Pivot for a folding wing, four to an aircraft, 600 a year. It passes through three plates: a 2 mm lug between two 1.5 mm cheeks that stand 2.5 mm apart, so the stack measures 5.5 mm over its outsides. All bores are reamed to 4 H7.

The joint hangs just below the wing. The skin's outer face is 4.1 mm from the pin's axis, and anything that stands out beside the stack must fit under it.

In flight the lug pulls against the cheeks with up to 290 N. The wing is folded and spread by hand through 170 deg. The pin must not work its way out, yet a crew must be able to take it out and change a wing in the field. It meets rain, dust and wet grass and gets no regular oiling.

Strength is no issue: 290 N over two sections of 12.3 mm² gives 12 MPa. The bore sets the diameter, 3.96 mm, which turns freely and adds little play to the wing.

Stainless 303 stands the wet and turns cleanly on an automatic lathe. The head is 6.8 mm across and 1.5 mm thick; its radius of 3.4 mm passes under the skin.

At the other end a groove, 3.2 mm in diameter and 0.7 mm wide, takes a standard E-clip that comes off with a small screwdriver. The groove starts 5.6 mm from the head, 0.1 mm outside the stack, so the loaded sections keep their full diameter. The shank is 8 mm long, and its end tapers to find three holes that are not quite in line.

The model, in CadQuery:

```python
"""Hinge pin."""

import cadquery as cq

WING_SPAR_T = 2.5
CHEEK_T = 1.5
HINGE_GRIP = WING_SPAR_T + 2 * CHEEK_T
CLIP_AT, CLIP_GROOVE = -HINGE_GRIP - 0.1, (3.2, 0.7)
PIN_PROFILE = [(0, -8), (1.68, -8), (1.98, -7.6), (1.98, 0), (3.4, 0), (3.4, 1.5), (0, 1.5)]


def turned(profile):
    """A piece turned about z from its (radius, z) outline."""
    return cq.Workplane("XZ").polyline(profile).close().revolve(360, (0, 0), (0, 1))


def ring(bore, outside, low, high):
    return turned([(bore / 2, low), (outside / 2, low), (outside / 2, high), (bore / 2, high)])


result = turned(PIN_PROFILE).cut(ring(CLIP_GROOVE[0], 6, CLIP_AT - CLIP_GROOVE[1], CLIP_AT))
```
